Between the two bays of a cabinet stands one upright, 860 mm high, that takes half the load of six shelves, 600 N in all, and receives a lock bolt from each side. Heights run from its lower end, depths from the carcass front. Runners lie back to back on both faces, centred at heights 114 to 758 in steps of 92; their screws, 15 mm into the wood, are at depths 72 and 388 on the right and 92 and 408 on the left. Each bolt, 25 × 4.6 mm, enters 6 mm at height 519, depth 17.5, through a plate 55 × 26 × 2.28 mm centred at depth 23. Panels above and below have 8.1 mm dowel holes at depths 50, 160, 280 and 390, the back lies at depth 431 with holes at heights 160, 430 and 700, and a 6 mm front strip has a 6 × 4 tongue. We build 200 a year.

The difficulty is fitting screws from both faces into one board. I keep to 19 mm oak-veneered plywood, 425 mm deep behind the front strip. Runner pilots go 16 mm deep from each face, so opposite ones would collide; the 20 mm offset between the two faces lets them pass.

Both bolts share one upright slot, 32 × 9 mm, cut right through. Together they enter 12 mm of the 19, so they don't touch. Seats 2.28 mm deep on both faces set the plates flush, with 0.6 mm of play. The plates' screw holes are staggered front to back, again so that the screws miss each other.

The slot leaves only 2.5 mm of plywood behind the front groove, so the plates have to take the bolts' pull.

Each end has four dowel holes, 19 mm deep, and the rear edge has three pilots for the back.

CAD program (CadQuery, mm):

```python
"""Divider.

x runs up from mid-height (430 mm above the lower end), y back from the carcass front.
The left face lies on z = 0 and is drilled with hand = RIGHT, the right face on z = -PANEL with hand = LEFT.
"""

import cadquery as cq

LEFT, RIGHT = HANDS = -1, 1
PLAY, LET_IN = 0.2, 0.6  # of glued joints, and of hardware in its seat
DEPTH = 440
HEIGHT = 1270
BASE_H = 372
PANEL, LIPPING = 19, 6
TONGUE_T = 6
GROOVE = 4.5
BACK_T = 9
INNER_H, INNER_D = HEIGHT - BASE_H - 2 * PANEL, DEPTH - BACK_T
MID_Z = (BASE_H + HEIGHT) / 2
DOWEL_L = 30
DOWEL_IN = 12
DOWEL_HOLE = 8.1
EDGE_BORE = DOWEL_L - DOWEL_IN + 1
DOWEL_Y = 50, 160, 280, 390
PILOT = 2.1
FACE_PILOT = 16
EDGE_PILOT = 20
KEEPER_SCREW = 12
BACK_SCREW_Z = (-270, 0, 270)
RUNNER_H = 14
RUNNER_Y = 50
LEVELS, PITCH, FIRST_LEVEL = 8, 92, 512
RUNNER_L = INNER_D - RUNNER_Y - 1
RUNNER_MID = RUNNER_Y + RUNNER_L / 2
RUNNER_HOLES = 22 - RUNNER_L / 2, RUNNER_L / 2 - 42  # runners that face left lie end for end, so the screws in the divider pass each other
RUNNER_Z = [FIRST_LEVEL + k * PITCH - RUNNER_H / 2 - MID_Z for k in range(LEVELS)]  # from mid-height
SLAB_T = 12
LIP_GAP = 1
SLAB_Y = SLAB_T - LIP_GAP
LOCK_Z = 910
BOLT_H, BOLT_T, BOLT_MID = 25, 4.6, 6.5
KEEPER_W, KEEPER_H, KEEPER_T, KEEPER_R, KEEPER_Y = 26, 55, 2.28, 4, 23  # stock sheet
KEEPER_HOLES = (-22, -6), (22, 6)  # staggered, so that screws from both faces pass each other
SLOT_H, SLOT_W, SLOT_Y = BOLT_H + 4, BOLT_T + 2.4, SLAB_Y + BOLT_MID
MORTISE_H, MORTISE_W = SLOT_H + 3, SLOT_W + 2  # behind the keepers


def panel(length, depth, thickness=PANEL):
    groove = cq.Workplane("XY", origin=(0, LIPPING, -thickness / 2)).box(
        length, GROOVE, TONGUE_T + PLAY, centered=(True, False, True)
    )
    return (
        cq.Workplane("XY", origin=(0, LIPPING, -thickness))
        .box(length, depth - LIPPING, thickness, centered=(True, False, False))
        .cut(groove)
    )


def runner_holes(hand):
    return [(hand * z, RUNNER_MID - hand * x) for z in RUNNER_Z for x in RUNNER_HOLES]


p = panel(INNER_H, INNER_D)

keeper = cq.Sketch().rect(KEEPER_H + LET_IN, KEEPER_W + LET_IN).vertices().fillet(KEEPER_R)
for hand, z in (RIGHT, 0), (LEFT, -PANEL):
    face = cq.Plane(origin=(0, 0, z), xDir=(hand, 0, 0), normal=(0, 0, hand))
    p = (
        p.copyWorkplane(cq.Workplane(face))
        .pushPoints(runner_holes(hand))
        .hole(PILOT, FACE_PILOT)
        .center(hand * (LOCK_Z - MID_Z), KEEPER_Y)
        .placeSketch(keeper)
        .cutBlind(-KEEPER_T)
        .pushPoints(KEEPER_HOLES)
        .hole(PILOT, KEEPER_SCREW + 1)
    )

p = (
    p.copyWorkplane(cq.Workplane("XY"))
    .center(LOCK_Z - MID_Z, SLOT_Y)
    .slot2D(MORTISE_H, MORTISE_W)
    .cutBlind(-PANEL)
)

for end in HANDS:
    edge = cq.Plane(origin=(end * INNER_H / 2, 0, -PANEL / 2), xDir=(0, 1, 0), normal=(end, 0, 0))
    p = (
        p.copyWorkplane(cq.Workplane(edge))
        .pushPoints([(y, 0) for y in DOWEL_Y])
        .hole(DOWEL_HOLE, EDGE_BORE)
    )

back = cq.Plane(origin=(0, INNER_D, -PANEL / 2), xDir=(1, 0, 0), normal=(0, 1, 0))
p = (
    p.copyWorkplane(cq.Workplane(back))
    .pushPoints([(z, 0) for z in BACK_SCREW_Z])
    .hole(PILOT, EDGE_PILOT)
)

result = p
```
